We need an endless track for a pool robot, 40,000 a year. Datum: floor level, midway between the wheels; y along, z up.

It runs round two wheels at y ±162.5, z 58, whose rims have a radius of 41.4 mm. Each has 26 gaps, 13 mm wide across the track, 3.2 mm deep, 5.6 mm long at the rim and 3.6 mm at the bottom. Plain rollers of 19.3 mm radius and 13 mm width stand inside at (-65, 31.5), (0, 27) and (53, 134). Under the roller at y 0 the track must just touch the floor. Between frame and wheel cap there are 33.6 mm of width, and the middle of the wheels' gaps lies 15.1 mm from the cap.

The rear wheel drives with a rated 45 N at 11 m/min and the track turns the front one. There is no tensioner. It must grip wet tile and liner, in chlorinated water with sand.

With no tensioner, the track has to supply its own tension, so it must be elastic and without cords. TPU does that, resists wear and grips. It is moulded as a closed loop, since a joint would be its weakest place, and the mould parts in the middle plane.

The loop is drawn 0.9 mm inside both wheels and the apex roller. It comes out about 5.5 mm short, and is stretched 0.6 percent as it goes on.

From roller to floor there are 7.7 mm. I split them into inner teeth of 3 mm, a back of 3 mm and outer ribs of 1.7 mm. Once stretched, the 91 teeth come within 0.03 mm of the wheels' pitch of 10.37 mm. They are 12 mm wide, so the wheel's gaps guide them sideways and the rollers run on their tips.

The track is 29 mm wide, with the teeth in its middle, which leaves 0.6 mm to the wheel cap and 4 mm to the frame. Each rib lies over a tooth, which leaves the thin back between them free to bend.

The model, in CadQuery:

```python
"""Track."""

import math
import cadquery as cq

AXLE_Y, AXLE_Z = 162.5, 58
APEX_Y, APEX_Z = 53, 134
GUIDES = ((-65, 31.5), (0, 27))
WHEEL_R, GUIDE_R = 41.4, 22.3  # the track's inner face, on a wheel and over a guide roller
TRACK_W = 29
TRACK_BACK = 3
RIB_H = 1.7
TRACK_STRETCH = 0.9  # the track is moulded so much inside its wheels and its apex roller, and is taut on them
WHEEL_TEETH, TOOTH_W, TOOTH_H = 26, 12, 3
PITCH = math.tau * (WHEEL_R + TRACK_BACK / 2) / WHEEL_TEETH  # in the middle of the track's back, where it bends


def polar(r, degrees):
    return r * math.cos(math.radians(degrees)), r * math.sin(math.radians(degrees))


def bar(points, width):
    """An outline in y and z, drawn along x to both sides."""
    return cq.Workplane("YZ").polyline(points).close().extrude(width / 2, both=True)


def wraps(wheels):
    """For wheels (y, z, r) in a loop: the angles at which a belt meets and leaves each."""
    spans = [math.degrees(math.atan2(b[1] - a[1], b[0] - a[0]) - math.acos((a[2] - b[2]) / math.dist(a[:2], b[:2]))) for a, b in zip(wheels, [*wheels[1:], wheels[0]])]
    return [(spans[k - 1], spans[k - 1] + (spans[k] - spans[k - 1]) % 360) for k in range(len(wheels))]


def loop(wheels, out=0.0):
    """The outline round those wheels."""
    outline = cq.Workplane("YZ")
    for k, ((y, z, r), (a0, a1)) in enumerate(zip(wheels, wraps(wheels))):
        start, middle, end = [(y + polar(r + out, a)[0], z + polar(r + out, a)[1]) for a in (a0, (a0 + a1) / 2, a1)]
        outline = outline.lineTo(*start) if k else outline.moveTo(*start)
        outline = outline.threePointArc(middle, end)
    return outline.close()


def hull(wheels, width, out=0.0):
    return loop(wheels, out).extrude(width / 2, both=True)


TRACK_WHEELS = ((-AXLE_Y, AXLE_Z, WHEEL_R), *((y, z, GUIDE_R) for y, z in GUIDES), (AXLE_Y, AXLE_Z, WHEEL_R), (APEX_Y, APEX_Z, GUIDE_R))
TRACK_LOOP = tuple((y, z, r if (y, z) in GUIDES else r - TRACK_STRETCH) for y, z, r in TRACK_WHEELS)
TRACK_TEETH = round(loop(TRACK_WHEELS, TRACK_BACK / 2).val().Length() / PITCH)  # stretched, they have the wheels' pitch


def track_teeth():
    """y, z and outward angle of each tooth, spaced evenly along the middle of the back."""
    runs = []
    for k, ((y, z, r), (a0, a1)) in enumerate(zip(TRACK_LOOP, wraps(TRACK_LOOP))):
        ahead = TRACK_LOOP[(k + 1) % len(TRACK_LOOP)]
        arc = math.radians(a1 - a0) * (r + TRACK_BACK / 2)
        runs.append((y, z, r, a0, arc, arc + math.sqrt(math.dist((y, z), ahead[:2]) ** 2 - (r - ahead[2]) ** 2)))
    length = sum(run[-1] for run in runs)
    step, start, teeth = length / TRACK_TEETH, 0, []
    for y, z, r, a0, arc, run in runs:
        for k in range(math.ceil(start / step - 1e-6), math.ceil((start + run) / step - 1e-6)):
            s = k * step - start
            a = a0 + math.degrees(min(s, arc) / (r + TRACK_BACK / 2))
            on, off = polar(r, a), polar(max(s - arc, 0), a + 90)
            teeth.append((y + on[0] + off[0], z + on[1] + off[1], a))
        start += run
    return teeth


def make_track():
    rib = bar(((TRACK_BACK - 0.8, -2.6), (TRACK_BACK + RIB_H, -1.7), (TRACK_BACK + RIB_H, 1.7), (TRACK_BACK - 0.8, 2.6)), TRACK_W)
    tooth = bar(((0.8, -2.4), (0.8, 2.4), (-TOOTH_H, 1.3), (-TOOTH_H, -1.3)), TOOTH_W)
    teeth = [s.val().moved(cq.Location((0, y, z), (1, 0, 0), a)) for y, z, a in track_teeth() for s in (rib, tooth)]
    belt = hull(TRACK_LOOP, TRACK_W, TRACK_BACK).cut(hull(TRACK_LOOP, TRACK_W))
    return belt.union(cq.Workplane().newObject(teeth))


result = make_track()
```
